A children's player runs on a soft lithium pouch cell, 92 × 60 × 6 mm, which needs a hard bed and protected edges. Datum: the tops of the support ribs in the base, centre of the bay, z up.

The bay is 96.4 × 64.4 mm with walls 4 mm high. Left and right of it stand posts for 2.2 mm screws, 108 mm apart, with seats at z 7.8. A flat retaining plate goes over the cell under the same two screws. Above it the port board, on two screws of its own, reaches 18 mm over the back of the bay, with its underside at z 16.3. The cell is stuck down with a foam pad, 86 × 56 mm and 1 mm thick, and must have 0.8 mm to swell before anything presses on it.

The toy gets dropped, and nothing sharp may touch the pouch. For service, cell and bed should lift out together. 50,000 a year.

Height comes first: a 1.8 mm bed, 1 mm of pad, 6 mm of cell and 0.8 mm to swell make 9.6 mm. The walls go up to that full height. The retaining plate then rests on them and can't be screwed down onto the pouch.

Two ears, 1.8 mm thick, run out at the rim. Their undersides are at 7.8 mm, exactly on the posts, and the retainer's screws pass through them. Two screws hold both pieces, and once the port board is off, the cell lifts out with its tray.

In plan the walls are 1.5 mm thick with 0.5 mm of play round the cell, 96 × 64 mm in all, which leaves 0.2 mm a side in the bay.

ABS is injection moulded in a straight pull. The bed is flat, with R0.9 round its edge, and the rim is chamfered inside, so the pouch meets no sharp edge on its way in.

CAD program (build123d, mm):

```python
"""Cell tray."""

from build123d import *

PLATE = 1.8  # hidden mouldings
DRAFT = 0.5
FIT = 0.3  # half the height of the band in which the edges under the ears are found
LEAD_IN = 0.6
PLATE_FILLET = PLATE / 2
SMALL = dict(d=2.2, head=4.2, high=1.8, pilot=1.75, clear=2.4, boss=4.4)
CELL_L = 92
CELL_W = 60
CELL_T = 6
CELL_Z = -77.6
CELL_PLAY = 0.5
CELL_SWELL = 0.8
PAD_T = 1
TRAY_WALL = 1.5
TRAY_CORNER = 2.7
TRAY_EAR_W = 12
RETAINER_SCREW_PITCH = 108
RETAINER_Z = CELL_Z + CELL_T + CELL_SWELL
TRAY_Z = CELL_Z - PAD_T - PLATE
TRAY_SIZE = tuple(size + 2 * (CELL_PLAY + TRAY_WALL) for size in (CELL_L, CELL_W))

high = RETAINER_Z - TRAY_Z
with BuildPart() as tray:
    with BuildSketch(Plane.XY.offset(high)):
        RectangleRounded(*TRAY_SIZE, TRAY_CORNER)
    extrude(amount=-high, taper=DRAFT)
    fillet(tray.edges().group_by(Axis.Z)[0], PLATE_FILLET + TRAY_WALL)
    with BuildSketch(Plane.XY.offset(high)):
        SlotCenterToCenter(RETAINER_SCREW_PITCH, TRAY_EAR_W)
        with GridLocations(RETAINER_SCREW_PITCH, 0, 2, 1):
            Circle(SMALL["clear"] / 2, mode=Mode.SUBTRACT)
    extrude(amount=-PLATE)
    ears = tray.edges().filter_by_position(Axis.Z, high - PLATE - FIT, high - PLATE + FIT)
    fillet(ears.filter_by(Axis.Y), PLATE_FILLET)  # under the ears
    with BuildSketch(Plane.XY.offset(high)):
        RectangleRounded(TRAY_SIZE[0] - 2 * TRAY_WALL, TRAY_SIZE[1] - 2 * TRAY_WALL, TRAY_CORNER - TRAY_WALL)
    extrude(amount=PLATE - high, taper=DRAFT, mode=Mode.SUBTRACT)
    fillet(tray.faces().filter_by(Plane.XY).sort_by(Axis.Z)[1].edges(), PLATE_FILLET)  # round the bed
    chamfer(tray.faces().sort_by(Axis.Z)[-1].inner_wires().sort_by(SortBy.LENGTH)[-1].edges(), LEAD_IN / 2)

result = tray.part
```
